Between the jaw frame and the round air cylinder of a sprue gripper sits a front cover, which can also carry the whole gripper on a picker by two M4 cap screws, 17.5 mm apart, put through its thickness. Measured back from the middle of the face that meets the frame: a bush flange of 16.25 mm diameter stands 2 mm in, two M4 cap screws 15 mm either side of the axis pass through into the frame, a 5.95 mm rod runs down the middle, and a tube of 20 mm outside diameter, with 6 mm of M18 x 0.75 internal thread in a socket 7.2 mm deep, has its end at 12.5 mm. The piston must stop at 18.5 mm, where its 12 mm return spring reaches forward from 24.5 mm and needs 17 mm; the cover sees 100 N across the gripper 89 mm ahead, must fit in 50 x 25 mm, and is made 4,000 times a year.

The cover is a 41 x 12.5 x 22 mm block with a round nose, cut from 6061-T6 bar. The block is milled, and the nose is turned and threaded.

The nose is 6 mm long, so its end at 18.5 mm is the piston's stop. A 12.4 mm pocket runs through it to 6.7 mm from the front, which gives the spring 17.8 mm. At the thread's 17 mm neck, 100 N at the jaw tips makes 10.1 N m / 346 mm³ = 29 MPa.

A recess of 16.3 mm diameter and 2.1 mm depth centres the bush flange. The frame screws sit in pockets 4 mm deep, so their heads are flush and a key reaches them beside the tube.

The two mounting holes are 5.2 mm from the front face. There they pass between the flange recess and the spring pocket, with about 0.9 mm of metal to the recess and 0.7 mm to the pocket. Their counterbores sink the screw heads.

The part in FreeCAD (millimetres):

```python
"""Adapter. The round cylinder's front cover: the tube screws onto its nose, which holds the return spring and stops the piston."""

import FreeCAD as App
import Part
from FreeCAD import Vector

EDGE = 0.3                      # broken edges and lead-ins
THREAD_LEAD = 0.5               # chamfer at the start of a male thread
M4 = 4
CLEAR = {M4: 4.5}
ROUND_SCREW_X = 15
ROD_CLEAR_D = 6.8
PILOT_D = 16.3
PILOT_DEPTH = 2.1
SPRING_POCKET_D = 12.4
BODY_T = 22
ADAPTER_L, ADAPTER_W = 12.5, 41
ADAPTER_HOLE_X, ADAPTER_HOLE_Y, COUNTERBORE_D, COUNTERBORE_DEPTH = 8.75, 5.2, 8, 4.5    # for ISO 4762 M4 screws
SCREW_POCKET_D, SCREW_POCKET_DEPTH = 7.5, 4
TUBE_THREAD_D = 18
TUBE_RELIEF = 1.2
NECK_D = 17
NOSE_L = 6
ADAPTER_SEAT = 6.7

X, Y, Z = Vector(1, 0, 0), Vector(0, 1, 0), Vector(0, 0, 1)


def pocket(radius, depth, point, direction):
    """A round pocket with a broken edge, from its mouth at point."""
    mouth = Part.makeCone(radius + EDGE, radius, EDGE, point, direction)
    bore = Part.makeCylinder(radius, depth - EDGE, point + direction * EDGE, direction)
    return mouth.fuse(bore)


def pilot_recess():
    """The room for the guide bush's flange, from y = 0 into the body."""
    return pocket(PILOT_D / 2, PILOT_DEPTH, Vector(0, 0, 0), Y)


def threaded_spigot(length, y):
    """An M18 x 0.75 spigot for the tube, along y from its shoulder."""
    thread, neck = TUBE_THREAD_D / 2, NECK_D / 2
    relief = Part.makeCylinder(neck, TUBE_RELIEF, Vector(0, y, 0), Y)
    shank = Part.makeCylinder(thread, length - THREAD_LEAD - TUBE_RELIEF, Vector(0, y + TUBE_RELIEF, 0), Y)
    lead = Part.makeCone(thread, thread - THREAD_LEAD, THREAD_LEAD, Vector(0, y + length - THREAD_LEAD, 0), Y)
    return relief.multiFuse([shank, lead])


part = Part.makeBox(ADAPTER_W, ADAPTER_L, BODY_T, Vector(-ADAPTER_W / 2, 0, -BODY_T / 2))
part = part.makeChamfer(EDGE, [e for e in part.Edges if e.BoundBox.YLength < 0.01])
part = part.fuse(threaded_spigot(NOSE_L, ADAPTER_L)).removeSplitter()

part = part.cut(pilot_recess())
part = part.cut(Part.makeCylinder(ROD_CLEAR_D / 2, ADAPTER_L + NOSE_L, Vector(0, 0, 0), Y))
part = part.cut(pocket(SPRING_POCKET_D / 2, ADAPTER_L + NOSE_L - ADAPTER_SEAT, Vector(0, ADAPTER_L + NOSE_L, 0), -Y))

for side in (-1, 1):
    top = Vector(side * ROUND_SCREW_X, ADAPTER_L, 0)
    part = part.cut(Part.makeCylinder(SCREW_POCKET_D / 2, SCREW_POCKET_DEPTH, top, -Y))
    part = part.cut(Part.makeCylinder(CLEAR[M4] / 2, ADAPTER_L, top, -Y))

for side in (-1, 1):
    top = Vector(side * ADAPTER_HOLE_X, ADAPTER_HOLE_Y, BODY_T / 2)
    part = part.cut(pocket(COUNTERBORE_D / 2, COUNTERBORE_DEPTH, top, -Z))
    part = part.cut(Part.makeCylinder(CLEAR[M4] / 2, BODY_T, top, -Z))

result = part.removeSplitter()
Part.show(result)
```
